Each suspension damper of a delivery robot is hinged at both ends, and one pin design should serve all four joints: 12,000 a year.

Both joints are 30 mm wide over their outer legs, with 10 H7 holes in line. At the top, two 5.7 legs hold an eye 18.2 wide; at the bottom, two legs, each 6.6 thick, hold a 16 mm arm. The joints rock a few degrees with every bump, for years, with floor dirt about.

If the laden robot stands on its drive wheels alone, a damper carries 356 N; allow three times that for shocks. The pin goes in from the inboard side, which is open. On the wheel side there are 15 mm free beyond the joint. It must come out for service with hand tools.

Rocking under dirt makes wear the main concern, more than strength. I turn the pin from C45, harden it to 45 HRC, grind the shank to 9.96 for an easy fit in the 10 H7 holes, and blacken it.

Bending is mild. With 1,100 N shared by the two legs, the moment is about 1,100 x 3.9 N mm, and the 10 mm section sees 44 MPa.

A head 14 across and 2 thick stops it on the inboard side. On the wheel side a groove 8 in diameter and 1.05 wide takes a standard DIN 6799 clip, which a screwdriver removes. The groove starts 30.4 under the head, so the 30 mm joint keeps 0.4 of play and isn't squeezed. The tip ends 4.2 beyond the joint, within the 15 available, and its chamfer helps it find the holes.

The part in FreeCAD (millimetres):

```python
"""Pivot pin."""

import FreeCAD as App
import Part
from FreeCAD import Vector

CLIP_GROOVE_D, CLIP_GROOVE_W = 8, 1.05  # DIN 6799
PIN_D = 10
CLEVIS_GAP = 18.6
CLEVIS_LEG = 5.7
CLEVIS_W = CLEVIS_GAP + 2 * CLEVIS_LEG


def turned(profile):
    """A body of revolution about Z from corners (radius, z)."""
    points = [Vector(r, 0, z) for r, z in profile]
    face = Part.Face(Part.makePolygon(points + points[:1]))
    return face.revolve(Vector(0, 0, 0), Vector(0, 0, 1), 360)


def ring(bore, outside, start, end):
    return turned([(bore / 2, start), (outside / 2, start), (outside / 2, end), (bore / 2, end)])


PIN_R, PIN_GROOVE = PIN_D / 2 - 0.02, CLEVIS_W + 0.4
PIN_PROFILE = [(0, -2), (7, -2), (7, 0), (PIN_R, 0), (PIN_R, PIN_GROOVE + 3.3), (PIN_R - 0.5, PIN_GROOVE + 3.8), (0, PIN_GROOVE + 3.8)]

pin = turned(PIN_PROFILE)
pin = pin.cut(ring(CLIP_GROOVE_D, PIN_D + 2, PIN_GROOVE, PIN_GROOVE + CLIP_GROOVE_W))

result = pin
Part.show(result)
```
